Please design the piece that holds the battery down in our wheeled robot and carries its tilt sensor.

Measure from the middle of the tray's top face. The pack stands there: 80 mm fore and aft, 124 mm across, 75 mm tall, 1.4 kg. A 3 mm foam pad goes on top of it and should be squeezed to 2 mm. The tray has an M4 thread 52 mm ahead of the datum and another 52 mm behind.

Only the rear thread can be reached with a screwdriver during a battery change. The pack then lifts 20 mm and leaves to the rear. The tray's side lips keep it from sliding sideways. On each side a frame post stands 65 mm out, 40 to 60 mm ahead of the datum, and the electronics deck lies 128 mm above the tray.

The tilt sensor's board sits on two M3 pillars, 20 mm apart fore and aft, over the middle of the pack.

In a bump the robot stops from 0.66 m/s within 7 mm, so the pack pushes lengthwise with 44 N on average. Each rubber buffer gives 271 N on average and 650 N at the end, so the pack's peak is 105 N. Indoor use; 50 a year.

One screw must free the pack, and it has to be the rear one. The strap is therefore a hat of 3 mm DC01, 30 mm wide, laser cut, bent and zinc plated, with two different feet.

The rear foot has a 4.5 mm hole. The front foot has a 5.4 mm slot, open to one side, that slides under the head of a shoulder screw left in the front thread. With the rear screw out and the sensor unplugged, the strap moves 20 mm sideways, clear of that head. The deck leaves no room to lift it off over the pack, so the two lift 20 mm and leave to the rear together.

The top's inner face is 77 mm above the tray, which leaves the pad its 2 mm. The legs are 80.5 mm apart inside, so they hold the pack lengthwise with 0.25 mm at each end. Two 4.2 mm holes take press-in pillars for the sensor.

If both legs share the bump, each foot sees 105 × 37.5 / 2 = 1.97 N m at the peak. Beside the slot only 12.3 mm of width is left. In 1.5 mm sheet that is 4.6 mm³, and the stress there would reach about 430 MPa. DC01 yields at 280 MPa at the latest, so that foot would bend. The 3 mm sheet gives 18.5 mm³ and 107 MPa, and DC01 holds 140 MPa at least. This still needs a bump test.

Both screws have to suit the 3 mm feet, which is asked of the tray's designer: a 5 mm shoulder 3.2 mm long in front, and an M4 × 8 at the rear. The hole and the slot in the feet begin only about 3 mm from the bends, which would pull them out of shape, so these two are drilled and milled after bending, before the zinc.

The part in CadQuery (millimetres):

```python
"""Battery strap. To change the pack: the robot's rear shell off, the rear screw out, this strap sideways off its front stud, then pack and strap together up 20 and out astern."""

import cadquery as cq

TRAY_Z = 80
STRAP_T = 3  # 1.5 would bend beside the slot in a bump
STRAP_GAP = 0.25  # at each end of the pack
BATTERY, PAD_T = (80, 124, 75), 2
STRAP_W = 30
STRAP_FOOT = 60
STRAP_SCREW = 52
STRAP_SLOT = 5.4
STRAP_Z = TRAY_Z + BATTERY[2] + PAD_T + STRAP_T
IMU_HOLES = 20


def folded(outline, width, t, inside, outside):
    """Bent sheet with an inside radius of one thickness; inside and outside are the heights of the bends' corners."""

    def bends(heights):
        return lambda e: abs(e.Center().x) < STRAP_FOOT - 0.1 and any(abs(e.Center().z - z) < 0.01 for z in heights)

    sheet = cq.Workplane("XZ").polyline(outline).close().extrude(width / 2, both=True)
    sheet = sheet.edges("|Y").filter(bends(inside)).fillet(t)
    return sheet.edges("|Y").filter(bends(outside)).fillet(2 * t)


def hat(foot, leg, high, t):
    """The outline of a top-hat section that stands on z = 0, with its legs' inner sides at leg."""
    right = [(leg, high - t), (leg, 0), (foot, 0), (foot, t), (leg + t, t), (leg + t, high)]
    return right + [(-x, z) for x, z in reversed(right)]


STRAP_HIGH = STRAP_Z - TRAY_Z
STRAP_LINE = hat(STRAP_FOOT, BATTERY[0] / 2 + STRAP_GAP, STRAP_HIGH, STRAP_T)

strap = folded(STRAP_LINE, STRAP_W, STRAP_T, (STRAP_T, STRAP_HIGH - STRAP_T), (0, STRAP_HIGH))
for d, points in ((4.5, [(-STRAP_SCREW, 0)]), (4.2, [(-IMU_HOLES / 2, 0), (IMU_HOLES / 2, 0)])):
    strap = strap.cut(cq.Workplane("XY").pushPoints(points).circle(d / 2).extrude(100))
strap = strap.cut(
    cq.Workplane("XY")
    .pushPoints([(STRAP_SCREW, -STRAP_W / 2)])
    .slot2D(STRAP_W + STRAP_SLOT, STRAP_SLOT, 90)
    .extrude(STRAP_T)
)  # like the rear foot's hole, cut after bending

result = strap
```
